This is the floor of an evacuated reactor for hydrogen and ammonia, under a disc at up to 1150 °C. It needs safety factor 2 against 1 bar. 40 a year.

Datum: vessel axis; x toward the wafer slit; mm.

Above:
- wall ring 810/850;
- exhaust channel, radius 376 to 396, with the coil's room inside it;
- three coil supports, 16 wide, radius 100 to 280, at 60°, 180°, 300°.

Below:
- table with a 780 opening, four M10 at radius 405, ±30° and ±150°;
- spindle head 90; its seal has an O-ring 120 x 4 and four M6 on 160;
- exhaust pipes, bore 70, at y = ±370;
- shutter drive at x = 392: spigot 16, dowel 5, two M6;
- coil glands M24 x 1.5 at (110, ±50);
- at radius 201: purge 6.35 at 0°, M14 sensors at 150° and 315°;
- cooling water, 4 bar, at x = -252 and -165.

Heat from above and a crowd of ports below shape this plate. It is 316L, 850 mm across and 30 mm thick, turned from plate, then ported on a portal mill. It is welded to the wall and electropolished.

Water runs in two rings, 16 mm deep in the underside and closed by a welded cover. It goes round the outer ring and back round the inner. Between them is a 42 mm land for purge and sensors, so no port crosses water. Two crossings pass either side of the purge.

Under the coil supports' 6 mm grooves, 30 - 16 - 6 = 8 mm of steel covers the 60 mm way. Water and vacuum together load it with 0.5 MPa: 0.5 x 60² / (2 x 8²) = 14 MPa.

Each exhaust port is 70 mm wide from below but opens upward as a 90 x 20 mm slot. A full bore would reach in to radius 335 and open into the coil's room.

The spindle's hole is 93 mm. The plate's safety factor is still to be proof-tested.

The model, in FreeCAD:

```python
"""Vessel base. Its axis is z, which counts from the fab's floor: the underside lies at 1200."""

import math
import FreeCAD as App
import Part
from FreeCAD import Vector

QUARTER = 6.35
SENSOR_PORT = 14
ISO_K = {63: (95, 70, 76), 100: (130, 102, 108)}  # flange, recess, pipe
CORD = 4
FLANGE_SEALS = (100, 124)
TABLE_Z = 1200
VESSEL_D = 850
VESSEL_BORE = 810
VESSEL_FLOOR = 1230
BASE_RINGS = ((165, 30), (252, 60))
BASE_LAND = 201
BASE_WAY_DEEP = 16
BASE_CROSSINGS, BASE_CROSSING_W = (-12, 12), 24  # from ring to ring: angles, width
SHUTTER_AT = (392, 0)
SHUTTER_SPIGOT = 16
SHUTTER_DOWEL = 5
SHUTTER_DOWEL_AT = (0, 35)
EXHAUST_APART = 740
EXHAUST_WELL, EXHAUST_SLOT = 22, (90, 20, 16)  # a port's depth from below; length, width and depth of its mouth under the collector
PURGE_AT = (BASE_LAND, 0)
REACTOR_GAUGE_ANGLE = 150
LIGHT_PIPE_ANGLE = 315
COIL_RADII = (110, 120, 132, 152, 184, 215, 241, 264, 302, 333, 341, 350, 358)  # at each half turn; close at the hub, and at the rim, where the collector takes its share
COIL_R = COIL_RADII[0]
COIL_LEADS_APART = 100
DISC_D = 730
COLLECTOR_BORE = DISC_D + 10
COLLECTOR_D = VESSEL_BORE - 6
COLLECTOR_MID = (COLLECTOR_BORE + COLLECTOR_D) / 2
SPINDLE_HEAD = 90


def bore(d, start, end, at=((0, 0),)):
    return [Part.makeCylinder(d / 2, end - start, Vector(x, y, start)) for x, y in at]


def annulus(r_out, r_in, start, end):
    outer = Part.makeCylinder(r_out, end - start, Vector(0, 0, start))
    return outer.cut(Part.makeCylinder(r_in, end - start, Vector(0, 0, start)))


def seal_groove(d, cord, face):
    """An O-ring of mean diameter d lies against its inner wall, squeezed by a quarter."""
    return annulus((d + round(1.6 * cord)) / 2, (d - cord) / 2, face, face + 0.75 * cord)


def polar(r, angle):
    return r * math.cos(math.radians(angle)), r * math.sin(math.radians(angle))


def ring(d, n, start=0):
    return [polar(d / 2, start + 360 * k / n) for k in range(n)]


def grid(dx, dy, x=0, y=0):
    return [(x + i * dx / 2, y + j * dy / 2) for i in ((-1, 1) if dx else (0,)) for j in ((-1, 1) if dy else (0,))]


def slot(length, w, start, end, at, angle=0):
    r = w / 2
    h = length / 2 - r
    outline = Part.Wire([
        Part.LineSegment(Vector(-h, -r, 0), Vector(h, -r, 0)).toShape(),
        Part.Arc(Vector(h, -r, 0), Vector(h + r, 0, 0), Vector(h, r, 0)).toShape(),
        Part.LineSegment(Vector(h, r, 0), Vector(-h, r, 0)).toShape(),
        Part.Arc(Vector(-h, r, 0), Vector(-h - r, 0, 0), Vector(-h, -r, 0)).toShape(),
    ])
    solid = Part.Face(outline).extrude(Vector(0, 0, end - start))
    solid = solid.rotated(Vector(0, 0, 0), Vector(0, 0, 1), angle)
    return [solid.translated(Vector(x, y, start)) for x, y in at]


def radial_slot(r0, r1, w, angle, start, end):
    """A slot whose ends have their centres at these radii."""
    return slot(r1 - r0 + w, w, start, end, [polar((r0 + r1) / 2, angle)], angle)


LARGE_FLANGE_BOLTS = ring(160, 4, 45)


def shifted(holes, places):
    return [(x + i, y + j) for x, y in places for i, j in holes]


REACTOR_GAUGE_AT = polar(BASE_LAND, REACTOR_GAUGE_ANGLE)
LIGHT_PIPE_AT = polar(BASE_LAND, LIGHT_PIPE_ANGLE)
VESSEL_BOLTS = [polar(VESSEL_BORE / 2, a) for a in (30, 150, 210, 330)]
EXHAUSTS, COIL_LEADS, SUPPORT_ANGLES = grid(0, EXHAUST_APART), grid(0, COIL_LEADS_APART, COIL_R), (60, 180, 300)
SHUTTER_SCREWS = grid(0, 50)


def make_vessel_base():
    """Water runs in its underside, round the outer ring and back round the inner; the sealed ports lie on the land between."""
    base = Part.makeCylinder(VESSEL_D / 2, VESSEL_FLOOR - TABLE_Z, Vector(0, 0, TABLE_Z))
    cuts = bore(SPINDLE_HEAD + 3, TABLE_Z, VESSEL_FLOOR)
    cuts += bore(ISO_K[63][1], TABLE_Z, TABLE_Z + EXHAUST_WELL, EXHAUSTS)
    cuts += slot(*EXHAUST_SLOT[:2], VESSEL_FLOOR - EXHAUST_SLOT[2], VESSEL_FLOOR, grid(0, COLLECTOR_MID - 2))
    cuts += bore(QUARTER, TABLE_Z, VESSEL_FLOOR, [PURGE_AT])
    cuts += bore(SENSOR_PORT, TABLE_Z, VESSEL_FLOOR, [REACTOR_GAUGE_AT, LIGHT_PIPE_AT])
    cuts += bore(SHUTTER_SPIGOT, TABLE_Z, VESSEL_FLOOR, [SHUTTER_AT])
    cuts += bore(SHUTTER_DOWEL, TABLE_Z, TABLE_Z + 10, shifted([SHUTTER_DOWEL_AT], [SHUTTER_AT]))
    ways = [annulus(r + w / 2, r - w / 2, TABLE_Z, TABLE_Z + BASE_WAY_DEEP) for r, w in BASE_RINGS]
    for angle in BASE_CROSSINGS:
        ways += radial_slot(BASE_RINGS[0][0], BASE_RINGS[1][0], BASE_CROSSING_W, angle, TABLE_Z, TABLE_Z + BASE_WAY_DEEP)
    cuts.append(ways[0].multiFuse(ways[1:]).removeSplitter())
    cuts += bore(12, VESSEL_FLOOR - 22, VESSEL_FLOOR, ring(2 * BASE_LAND, 3, 90))  # for eye bolts
    cuts += bore(24, TABLE_Z, VESSEL_FLOOR, COIL_LEADS)
    cuts.append(seal_groove(FLANGE_SEALS[1], CORD, TABLE_Z))
    cuts += bore(6, TABLE_Z, TABLE_Z + 14, LARGE_FLANGE_BOLTS + shifted(SHUTTER_SCREWS, [SHUTTER_AT]))
    cuts += bore(10, TABLE_Z, TABLE_Z + 22, VESSEL_BOLTS)
    for angle in SUPPORT_ANGLES:
        cuts += radial_slot(190 - 90, 190 + 90, 16.3, angle, VESSEL_FLOOR - 6, VESSEL_FLOOR)
    return base.cut(cuts).removeSplitter()


result = make_vessel_base()
Part.show(result)
```
